An ingredient box slides sideways onto a gripper plate, which lifts it and tips it over a wok. Each box has two of these hangers, one above the gripper and one below, turned round.

- Datum: the outer face of the box's side plate, at the gripper's mid-height.
- The side plate is 96 mm wide, 0.8 mm thick, stainless steel.
- The gripper is 5 mm thick, 70 mm high and 110 mm long. It stands 1 mm off the side plate and needs 1 mm of play on every face.
- A leaf spring presses downward on the lower hanger's free edge. Its V-shaped nose, with 45 degree flanks, must ride on from either end, centre the box and hold it.
- The full box weighs 2.2 kg, its centre 80 mm from the side plate, and is tipped by 140 degrees.
- Food contact, daily washing.
- 2,400 a year.

The hanger must reach round the gripper's edge and hook behind it. A 1 mm strip of stainless 304, 96 mm long, is laser-cut and joggled over a mandrel. One 12 mm leg is welded to the side plate, a 7 mm step crosses the gripper, and a 12 mm lip hangs behind it. Seven millimetres give the 5 mm plate its play on both sides.

The box pulls away with 22 N x 80 mm / 70 mm = 25 N. At the lip's tip that bends it by 25 x 12 / (96 x 1² / 6) = 19 MPa, so 1 mm is ample.

The lip's edge does the locating. Its ends are cut back 5 mm over a length of 10 mm, so the spring rides up from either side. In the middle is a notch 9 mm wide and 4.5 mm deep, with 45 degree flanks to match the nose. The symmetry lets one piece serve above and below.

Hands wash the hangers every day, and laser-cut edges left square could cut them. Before the strip is bent, 0.2 mm is brushed off both sides of every cut edge. The spring still has 1 - 2 x 0.2 = 0.6 mm of the lip's edge to ride on.

CAD program (CadQuery, mm):

```python
"""Box hanger. One of the two lips that hold a box on the gripper, drawn as the upper one.
The origin lies on the side plate's outer face, under the step, 36 mm above the gripper's mid-height; x points to the box, z up."""

import cadquery as cq

SHEET = 1
BEND_R = 1.5
EDGE_BREAK = 0.2  # brushed off both sides of every cut edge, before bending
HANGER_STEP = 7
HANGER_LEG = 12
HANGER_L = 96
HANGER_NOTCH, HANGER_LEAD = 4.5, (10, 5)  # for the detent

OUTER_R = BEND_R + SHEET

hanger = (
    cq.Workplane("XZ", origin=(0, HANGER_L / 2, 0))
    .moveTo(-HANGER_STEP, -HANGER_LEG)
    .lineTo(-HANGER_STEP, -BEND_R)
    .tangentArcPoint((BEND_R, BEND_R))
    .lineTo(-OUTER_R, 0)
    .tangentArcPoint((OUTER_R, OUTER_R))
    .lineTo(0, HANGER_LEG)
    .lineTo(-SHEET, HANGER_LEG)
    .lineTo(-SHEET, OUTER_R)
    .tangentArcPoint((-BEND_R, -BEND_R))
    .lineTo(-HANGER_STEP + BEND_R, SHEET)
    .tangentArcPoint((-OUTER_R, -OUTER_R))
    .lineTo(-HANGER_STEP - SHEET, -HANGER_LEG)
    .close()
    .extrude(HANGER_L)
)

# the detent rides up its ends and drops into the notch
for y, (half, depth) in ((-HANGER_L / 2, HANGER_LEAD), (0, (HANGER_NOTCH, HANGER_NOTCH)), (HANGER_L / 2, HANGER_LEAD)):
    hanger = hanger.cut(
        cq.Workplane("YZ", origin=(-HANGER_STEP, y, -HANGER_LEG))
        .polyline([(-half, 0), (half, 0), (0, depth)])
        .close()
        .extrude(-SHEET)
    )

hanger = (
    hanger.edges("(not |Y) or >Z or <Z")  # all but the bend lines
    .filter(lambda edge: edge.Length() > 2 * SHEET)  # not the short ones across the thickness
    .chamfer(EDGE_BREAK)
)

result = hanger
```
